This piece shuts a cable housing from below and holds the cable against a 20 N tug. The housing is an aluminium block, 10 mm deep, on the rear of a bench instrument; we build 300 a year.

Heights are from the bench, in mm; depths from the instrument's rear face. The block has an open slot 16.2 wide, whose ceiling lies at 6.5, level with the cable's axis. Two M2 threads open downward in that ceiling, 10 apart and at depth 7. The ceiling already holds the upper half of a Ø4 bore along the cable.

A rubber bush on the cable, Ø4.4, fills depths 5 to 10; its Ø5.4 collar, 1 thick, lies just inside. From 0 to 5, loose wires need a space 6 wide that reaches down to 2.5, where they enter the instrument. Nothing may touch the bench, screws included. The clamp comes off whenever a cable is replaced.

The clamp is the missing lower half of the bore, so I give it the same Ø4 groove and let it close metal to metal on the slot's ceiling. The bush is then squeezed by 0.4 mm on its diameter each time, however hard the screws are turned. The collar, caught behind the grip, keeps the bush from slipping out.

It is 16 mm wide for 0.2 mm of play in the slot, 10 mm deep like the block, and 5 mm high, so its underside stays 1.5 mm above the bench. The upper edges are chamfered 0.3 mm to find the slot.

Behind the grip a pocket 6 mm wide goes down 4 mm for the wires and leaves a 1 mm floor. Counterbores 2.2 mm deep bury the 2 mm M2 heads, with 2.8 mm of metal above them.

Milled 6061-T6, anodised, matches the block beside it. The outline and screw holes come from below, the groove and pocket from above.

The model, in FreeCAD:

```python
"""Cable clamp. Shuts the block from below, and squeezes the bush onto the cable."""

import FreeCAD as App
import Part
from FreeCAD import Vector

M2_CLEAR = 2.2
M2_CBORE = 4.2
LEAD_IN, POCKET_R = 0.3, 1.5
RELIEF_H = 1.5
EXIT_W = 6
BLOCK_L = 10
CABLE_Z = 6.5
CLAMP_W = 16
CLAMP_PITCH = 10
CLAMP_SCREW_Y = 7
CLAMP_CBORE_DEPTH = 2.2
GRIP_D, GRIP_L, ROOM_H = 4, 5, 4


def pair(pitch, y, x=0):
    """Two places, a pitch apart along x."""
    return [(x + pitch / 2, y), (x - pitch / 2, y)]


def pocket(x0, x1, y0, y1, z, height, radius=POCKET_R):
    box = Part.makeBox(x1 - x0, y1 - y0, height, Vector(x0, y0, z))
    upright = [e for e in box.Edges if abs(e.CenterOfMass.z - (z + height / 2)) < 1e-4]
    return box.makeFillet(radius, upright)


def cable_room():
    """Where the cores fan out, between the frame's rear face and the bush."""
    return pocket(-EXIT_W / 2, EXIT_W / 2, -2 * POCKET_R, BLOCK_L - GRIP_L,
                  CABLE_Z - ROOM_H, CABLE_Z)


clamp = Part.makeBox(CLAMP_W, BLOCK_L, CABLE_Z - RELIEF_H, Vector(-CLAMP_W / 2, 0, RELIEF_H))
top_sides = [e for e in clamp.Edges
             if abs(e.CenterOfMass.z - CABLE_Z) < 1e-4
             and abs(abs(e.CenterOfMass.x) - CLAMP_W / 2) < 1e-4]
clamp = clamp.makeChamfer(LEAD_IN, top_sides)

clamp = clamp.cut(Part.makeCylinder(GRIP_D / 2, BLOCK_L + 2, Vector(0, -1, CABLE_Z), Vector(0, 1, 0)))
clamp = clamp.cut(cable_room())
for x, y in pair(CLAMP_PITCH, CLAMP_SCREW_Y):
    clamp = clamp.cut(Part.makeCylinder(M2_CLEAR / 2, CABLE_Z, Vector(x, y, RELIEF_H - 1)))
    clamp = clamp.cut(Part.makeCylinder(M2_CBORE / 2, CLAMP_CBORE_DEPTH + 1, Vector(x, y, RELIEF_H - 1)))

result = clamp.removeSplitter()
Part.show(result)
```
